- Houses a quick exhaust valve: air enters below, leaves sideways to a cylinder, and on its return escapes above.
- Datum: the crossing of the vertical axis and the horizontal outlet axis.
- Below: a push-in fitting with an M5 stud, 3.2 mm long, and a 7 mm hexagon.
- Side: a nipple with an M6 x 0.5 thread reaches 4.7 mm in from the face. An 11 mm bonded seal needs that face flat.
- Above: a cap seats at +7 mm. It has an M8 x 0.75 thread down to 4.2 mm below its seat, a 6.9 mm neck with a 6.5 x 1 mm O-ring in the first 1.3 mm, and a 4.2 mm nose that reaches 9.8 mm down.
- Between nose and inlet, a loose rubber disc, 2 mm thick and 7.2 mm across, moves 0.9 mm. It seals on both. Only a thin lip, which ends 1.3 mm above the disc's underside, is 7.2 mm across: air from below folds it in and passes, and returning air spreads it onto the wall.
- 0.7 MPa; bores of 2.5 mm are enough.
- 2,000 a year, for long service in dry air.

At 2,000 a year a die-casting tool is hard to justify for so small a part. The block is milled from brass bar, which cuts and taps cleanly, and is then nickel plated.

- The body is 12 mm wide and 20 mm high, with a flat back for the bonded seal.
- One 7.3 mm room, bored from above, guides the disc with 0.05 mm a side. Its floor lies 12.7 mm below the top: 9.8 mm of nose, 2 mm of disc and 0.9 mm of travel.
- The floor is also the inlet seat. The M5 drill stops early enough to leave 0.9 mm of 2.5 mm bore under it.
- At the top an 8.5 mm counterbore squeezes the 1 mm O-ring on its 6.9 mm neck to 0.8 mm, or 20%. A countersink leads the ring in.
- The M6 outlet opens into the room above the disc's rim.
- Two 2.2 mm cross holes and a shallow side panel complete it.

CAD program (CadQuery, mm):

```python
"""Exhaust block."""

from math import radians, tan
import cadquery as cq

M5 = 5
M5_CORE = 4.2
M5_TAPPED = 4.6
M5_DRILLED = 5.9
ORIFICE = 2.5
OUTLET = 6
BLOCK_W, BLOCK_FRONT, BLOCK_BACK, BLOCK_TOP, BLOCK_BOTTOM, BLOCK_CROWN = 12, -5.3, 8.2, 7, -13, 0.3
BLOCK_PLAN = [(-BLOCK_W / 2, BLOCK_BACK), (-BLOCK_W / 2, BLOCK_FRONT + BLOCK_CROWN), (0, BLOCK_FRONT),
              (BLOCK_W / 2, BLOCK_FRONT + BLOCK_CROWN), (BLOCK_W / 2, BLOCK_BACK)]
MOUNT_D, MOUNT_Y, MOUNT_Z = 2.2, 6.2, (4.9, -10.5)
PANEL_W, PANEL_L, PANEL_R, PANEL_DEEP, PANEL_AT = 6, 16, 1.2, 0.3, (-0.3, -3)
ROOM_D, ROOM_Z = 7.3, -5.7  # the disc's room and the inlet seat
CAP_THREAD = 8
CAP_TAPPED = 5.4
CAP_GLAND_D = 8.5
CAP_MOUTH_D = 8.9
RELIEF_W = 1.3


def half_section(*corners):
    """What a turned piece is revolved from: corners are (diameter, z)."""
    return cq.Workplane("XZ").polyline([(d / 2, z) for d, z in corners]).close()


def m5_port():
    """An M5 port from z = 0 down, whose drill point runs into an orifice."""
    point = M5_DRILLED + (M5_CORE / 2) / tan(radians(59))
    return half_section(
        (0, 0), (M5, 0), (M5, -M5_TAPPED), (M5_CORE, -M5_TAPPED), (M5_CORE, -M5_DRILLED), (0, -point)
    ).revolve(360, (0, 0, 0), (0, 1, 0))


block = (
    cq.Workplane("XY", origin=(0, 0, BLOCK_BOTTOM))
    .polyline(BLOCK_PLAN)
    .close()
    .extrude(BLOCK_TOP - BLOCK_BOTTOM)
    .faces(">Z")
    .workplane(origin=(0, 0, BLOCK_TOP))
    .cboreHole(ROOM_D, CAP_THREAD, CAP_TAPPED, BLOCK_TOP - ROOM_Z)
    .faces(">Z")
    .workplane(origin=(0, 0, BLOCK_TOP))
    .hole(CAP_GLAND_D, RELIEF_W)
    .faces(">Z")
    .workplane(origin=(0, 0, BLOCK_TOP))
    .cskHole(ORIFICE, CAP_MOUTH_D, 60)
)

port = m5_port().rotate((0, 0, 0), (1, 0, 0), 180).translate((0, 0, BLOCK_BOTTOM))
outlet = cq.Workplane("XZ").circle(OUTLET / 2).extrude(-BLOCK_BACK)
mounts = (
    cq.Workplane("YZ", origin=(BLOCK_W / 2, 0, 0))
    .pushPoints([(MOUNT_Y, z) for z in MOUNT_Z])
    .circle(MOUNT_D / 2)
    .extrude(-BLOCK_W)
)
panel = (
    cq.Workplane("YZ", origin=(BLOCK_W / 2, 0, 0))
    .center(*PANEL_AT)
    .rect(PANEL_W, PANEL_L)
    .extrude(-PANEL_DEEP)
    .edges("|X")
    .fillet(PANEL_R)
)

result = block.cut(port).cut(outlet).cut(mounts).cut(panel)
```
